The front and rear motor mounts on one side of a drone sit at the ends of separate arms. A tie between them stops the arms from swinging towards or away from each other.

- Each mount is a pair of plates with a 9 mm gap, and the tie ends inside that gap.
- One vertical M3 screw passes through each gap. The two screws are 223.5 mm apart, with the line between them as datum.
- Tightening a screw must not bend the plates, so the gap has to be filled at the screw.
- Load: 45 N of push or pull along the line.
- It hangs far from the centre of the aircraft, so mass counts.
- 400 a year.

A bar 9 mm thick would fill the gap, but over its whole length that is mass at the worst place. The brace is 6 mm thick, and a bought 3 mm steel spacer, pressed into each end by its knurled shank, makes up the rest only where the screw clamps.

Push is the critical load, since a slender bar buckles. At 8 x 6 mm and 50 GPa the limit is π² × 50,000 × 144 / 223.5² = 1,400 N, about thirty times what is asked.

It is routed from carbon sheet with the face fibres lengthwise, along the load. The ends widen to 9 mm round eyes. Each eye has a 3.2 mm hole for the screw and a 4.2 mm seat, 2 mm deep, that the spacer's knurl bites into. Fillets of 3 mm blend the eyes into the bar, and there is a small boss at mid-length.

CAD program (build123d, mm):

```python
"""Outer brace. Ties the two motor mounts of a side. With a spacer pressed into each eye it fills the gap between their plates."""

import math
from build123d import *

M3_CLEAR = 3.2
PRESS_NUT_HOLE = 4.2  # takes the knurled shank of the spacer
DIAGONAL = 490
DIAGONAL_ANGLE = 33.3  # from the cross axis
MOTOR_X = DIAGONAL / 2 * math.cos(math.radians(DIAGONAL_ANGLE))
MOTOR_Y = DIAGONAL / 2 * math.sin(math.radians(DIAGONAL_ANGLE))
ARM_ANGLE = 29
SIDES = (1, -1)
BRACE_SCREW_Y = -26
OUTER_BRACE_W, OUTER_BRACE_T, OUTER_BRACE_BOSS_R = 8, 6, 5
OUTER_BRACE_EYE_R = 4.5  # round a broaching spacer
SPACER_SEAT = 2
BLEND_R = 3


def polar(centre, radius, angle):
    return centre[0] + radius * math.cos(math.radians(angle)), centre[1] + radius * math.sin(math.radians(angle))


def on_arm(along, across, corner=(1, 1)):
    """Plan position of a point beside an arm; across counts away from the braces."""
    x, y = polar(polar((MOTOR_X, MOTOR_Y), along, ARM_ANGLE), across, ARM_ANGLE + 90)
    return x * corner[0], y * corner[1]


OUTER_BRACE_X, OUTER_BRACE_Y = on_arm(0, BRACE_SCREW_Y)

with BuildPart() as brace:
    with BuildSketch() as plan:
        Rectangle(OUTER_BRACE_W, 2 * OUTER_BRACE_Y)
        Circle(OUTER_BRACE_BOSS_R)
        with Locations([(0, side * OUTER_BRACE_Y) for side in SIDES]):
            Circle(OUTER_BRACE_EYE_R)
        fillet(plan.vertices().filter_by(lambda v: math.isclose(abs(v.X), OUTER_BRACE_W / 2, abs_tol=0.01)), BLEND_R)
    extrude(amount=OUTER_BRACE_T)
    with Locations([(0, side * OUTER_BRACE_Y, OUTER_BRACE_T) for side in SIDES]):
        CounterBoreHole(M3_CLEAR / 2, PRESS_NUT_HOLE / 2, SPACER_SEAT)

result = brace.part
```
